In a robot's wrist, a Ø8 mm cross shaft passes from a greased gear room to a dry belt room, and this part carries it in two sealed flanged ball bearings, 8 × 16 × 5 mm with a flange of 18 × 1 mm. Distances run along the shaft from the wrist's mid-plane: the housing has a Ø30 mm bore from the gear room's wall at 29 mm to its outer face at 43 mm, with four M3 threads there on Ø40; a Ø26.8 mm bevel gear ends at 23.5 mm, and the pulley's boss begins at 47 mm. The belt pulls with about 50 N at 52 mm, the shaft turns at up to 6,000 rpm, gear and shaft must go in from outside, and 200 are needed a year.

Gear and pulley leave 23.5 mm between them for both bearings. The cartridge is 21.5 mm long, and each bearing's 1 mm flange lies against one of its ends. The Ø16 bore can therefore run straight through without a shoulder.

It is turned from 6061, with spigot and bore in one chucking so that they run true to each other. The spigot is 0.02 mm under the housing's 30 mm. The gear, at 26.8 mm, goes ahead of it through the same bore, so the shaft goes in as a finished unit.

The bearings' middles are 18.5 mm apart. With the belt 7.5 mm outside the outer one, that bearing takes 50 × 26 / 18.5 = 70 N from the belt. A Ø48 flange, 3 mm thick, takes four M3 screws.

The part in CadQuery (millimetres):

```python
"""Cartridge."""

import cadquery as cq

CLEAR = {3: 3.4, 4: 4.5, 5: 5.5, 6: 6.6, 8: 9, 10: 11, 12: 13.5, 16: 18}
LEAD_IN = 0.5
MITRE_BACK = 23.5
CARTRIDGE_D, CARTRIDGE_FLANGE, CARTRIDGE_PCD, CARTRIDGE_T = 30, 48, 40, 3
CHEEK_X = 43

r, start, end = (CARTRIDGE_D - 0.02) / 2, MITRE_BACK + 1, CHEEK_X + CARTRIDGE_T
rim = CARTRIDGE_FLANGE / 2

cartridge = (  # two bearings F688 in one bore
    cq.Workplane("XZ")
    .polyline([
        (8, start), (r - LEAD_IN, start), (r, start + LEAD_IN),
        (r, CHEEK_X), (rim, CHEEK_X), (rim, end), (8, end),
    ])
    .close()
    .revolve(360, (0, 0), (0, 1))
    .faces(">Z")
    .workplane(origin=(0, 0, end))
    .polarArray(CARTRIDGE_PCD / 2, 0, 360, 4)
    .hole(CLEAR[3])
)

result = cartridge
```
